Wanted: the replaceable end of a powder nozzle for laser cladding, 20 a year. Powder flows in a ring between this part and an inner cone and must converge on the melt.

Datum is the end face of the water-cooled jacket above, with distances downward. The jacket is 46 mm across and has an M40 x 1 internal thread, 10 mm deep. The inner cone is 29 mm across at the face and narrows to 9 mm at 21 mm below it. The powder should meet on the axis 31.5 mm below the face, where the laser melts it. Keep the part within 26 mm of the face.

It sits over a 6 kW melt and takes radiant heat and spatter. Fitters change it on the machine with a spanner.

Heat picks the material. Copper carries it up into the cooled jacket through the thread and through a flat shoulder that seats on the jacket's face.

The bore forms the outer wall of the powder gap. It tapers from 32 mm at the face to 10 mm, 22.5 mm below, and ends in a mouth 1.5 mm long: 1 mm straight, then a 0.5 mm chamfer that opens it to 11 mm. Against the inner cone that leaves 1.5 mm at the face and 1.2 mm at the cone's end, measured radially, so the stream tightens on its way out. The gap's middle line has a radius of 15.25 mm at the face and 5.1 mm at 21 mm down, and so meets the axis about 31.6 mm down.

Outside, the tip falls from 44 to 14 mm, which leaves a flat lip 1.5 mm wide around the mouth's chamfer. Two flats, 41 mm apart, take the spanner. The M40 x 1 thread is 6 mm long, with a relief under it. The tip is turned and threaded, then held by that thread for the cone and the flats.

The part in CadQuery (millimetres):

```python
"""Nozzle tip; z runs up from its mouth, and the jacket's end face lies at z = 24."""

import cadquery as cq

# The half section as (diameter, z), with its square outer corners chamfered by 0.5
TIP = dict(
    outside=[
        (14, 0), (44, 18), (44, 23.5), (43, 24), (37.5, 24), (37.5, 27),
        (39, 27), (40, 27.5), (40, 32.5), (39, 33),
    ],
    bore=[(11, 0), (10, 0.5), (10, 1.5), (32, 24), (32, 32.5), (33, 33)],
)
TIP_FLATS = 41  # for a spanner

section = [(d / 2, z) for d, z in TIP["outside"] + TIP["bore"][::-1]]
height = TIP["outside"][-1][1]

tip = (
    cq.Workplane("XZ")
    .polyline(section)
    .close()
    .revolve(360, (0, 0, 0), (0, 1, 0))
    .intersect(
        cq.Workplane("XY").box(TIP_FLATS, 2 * TIP_FLATS, height, centered=(True, True, False))
    )
)

result = tip
```
